If a robot's swing axis runs away at full speed, this part must absorb 940 J and then be replaced. The iron casting round it must survive.

Heights are from the casting's top face:
- A 25 mm bore, 50 deep, starts 35 below the face. Its floor has a 6 mm hole, 9 deep.
- Above the bore is a slot that lets the part lean 27 mm to either side.
- A turning lug strikes from either side; its lower edge is 8 above the face.
- A 4.76 steel plate lies on the face. The part passes through its 25.6 hole, and a single M8 screw, 55 from the hole's centre and square to the slot, holds it. On it lies a rubber block, 25 high with a 24.5 hole, that the part must hold down. Nothing may stand higher than 35.
- A spent part must come out upward with hand tools, and a sound one must not work loose.

300 a year.

Only yielding steel takes 940 J in this space, so the pin is meant to bend. I turn it from plain C45 and leave it soft; hardened, it could snap.

It bends at the bore's mouth, 35 + 8 = 43 mm below the lug's edge. At 24.9 across, the plastic moment is 24.9³/6 × 550 MPa = 1.42 kN m. Then 940 J takes 0.66 rad, or 38°, which uses all of the slot's room; whether the pin then touches the slot's end is to be tested. A 20 mm pin would need about 75° and let the lug past.

The plate must give way too. It can swing about its one screw, but not freely all the way: 27 mm over, the pin is √(55² + 27²) = 61 mm from the screw, 6 more than the plate's 55, and at 38° it is 24.9/cos 38° = 31.6 across in a 25.6 hole. Plate or screw must then yield, and be renewed with the pin. Whether the pin still bends at the bore's mouth, and the iron bears the added load, is to be tested as well.

The head is 31 across, with its underside at 29.26. Plate and rubber come to 29.76, so the rubber is squeezed by 0.5. The top is at 33.

A 6 mm hole, 16 deep, in the foot takes a spring pin that also enters the hole in the bore's floor and keeps the pin in. An M8 thread in the top takes a slide hammer. The surface is blackened.

The part in build123d (millimetres):

```python
"""J1 stop pin."""

from typing import NamedTuple
from build123d import *

LEAD_IN = 0.6  # chamfer at seats, spigots and shaft ends
THICK_SHEET = 4.76
PITCH = {3: 0.5, 4: 0.7, 5: 0.8, 6: 1, 8: 1.25, 10: 1.5, 12: 1.75, 16: 2}


class Pin(NamedTuple):
    """A stop pin of plain C45. It stands `proud` of its casting, free to `sway` in a well, and fast in the seat below the well."""

    d: float
    proud: float
    well: float
    seat: float
    sway: float


J1_PIN = Pin(25, 33, 35, 50, 25)
PIN_PLAY = 0.1
PIN_HEAD = 31
PIN_SQUEEZE = 0.5
KEEPER_D = 6
KEEPER_LONG = 24
KEEPER_OUT = 8
PULLER_THREAD = (8, 10)  # in each stop pin's top, for the slide hammer that draws a bent pin straight out
BUFFER = (54, 36, 25)
FLIP = Rot(180, 0, 0)


class Holes(NamedTuple):
    """Like holes, each going in against the z of its place.

    kind: drill (through), blind, tap, tap through, ream (blind), bore (flat floor) or seat (a bore that fits, with a lead-in)."""

    at: list
    d: float
    depth: float
    kind: str = "drill"
    pitch: float = 0

    @property
    def lead(self):
        return self.pitch or PITCH[self.d]

    @property
    def drill(self):
        return round(self.d - self.lead + 0.01, 1) if self.kind.startswith("tap") else round(self.d - 0.2, 1) if self.kind == "ream" else self.d

    @property
    def drilled(self):
        """How deep the drill's full diameter goes."""
        return self.depth + (2 * self.lead if self.kind == "tap" else 0.5 * (self.kind == "ream"))


def bore(place, d, depth, kind="bore"):
    return Holes([place], d, depth, kind)


def pin_floor(pin):
    return Pos(0, 0, -pin.well - pin.seat)


def hole_shape(holes):
    r, depth = holes.d / 2, holes.depth
    outline = [(0, 0), (r, 0), (r, -depth), (0, -depth)]
    if holes.kind == "seat":
        outline[1:2] = [(r + LEAD_IN, 0), (r, -LEAD_IN)]
    if holes.kind in ("tap", "ream", "blind"):
        core = holes.drill / 2
        outline[3:] = [(core, -depth), (core, -holes.drilled)] * (core < r) + [(0, -holes.drilled - 0.6 * core)]
    return Solid.revolve(Face(Wire.make_polygon([(x, 0, z) for x, z in outline])), 360, Axis.Z)


def drill(*groups):
    """Takes the holes out of the part that is being built."""
    for holes in groups:
        with Locations(holes.at):
            add(hole_shape(holes), mode=Mode.SUBTRACT)


def broken(profile):
    """A turned profile (diameter, z), listed anticlockwise, with a lead-in at each square outside corner."""
    points, out = [Vector(d / 2, z) for d, z in profile], []
    for a, b, c in zip(points[-1:] + points, points, points[1:] + points[:1]):
        square = (b - a).normalized().cross((c - b).normalized()).Z > 0.99
        size = min(LEAD_IN, (b - a).length / 3, (c - b).length / 3)
        out += [b + (a - b).normalized() * size, b + (c - b).normalized() * size] if square and b.X and size > 0.45 else [b]
    return [(round(2 * p.X, 3), round(p.Y, 3)) for p in out]


def turned(profile):
    return Plane.XZ * Face(Wire.make_polygon([(d / 2, z) for d, z in profile]))


def spun(profile, *holes):
    with BuildPart() as piece:
        revolve(turned(profile), Axis.Z)
        drill(*holes)
    return piece.part


def pin_profile(pin):
    """Its casting's face lies on z = 0. The J1 pin has a head, which holds the buffer down."""
    d, floor, under = pin.d - PIN_PLAY, -pin.well - pin.seat, THICK_SHEET + BUFFER[2] - PIN_SQUEEZE
    top = [(d, under), (PIN_HEAD, under), (PIN_HEAD, pin.proud)] if pin == J1_PIN else [(d, pin.proud)]
    return broken([(0, floor), (d, floor), *top, (0, pin.proud)])


def pin_holes(pin):
    """For the spring pin in its foot, and for the puller in its top."""
    return bore(pin_floor(pin) * FLIP, KEEPER_D, KEEPER_LONG - KEEPER_OUT, "blind"), Holes([Pos(0, 0, pin.proud)], *PULLER_THREAD, "tap")


pin = J1_PIN

result = spun(pin_profile(pin), *pin_holes(pin))
```
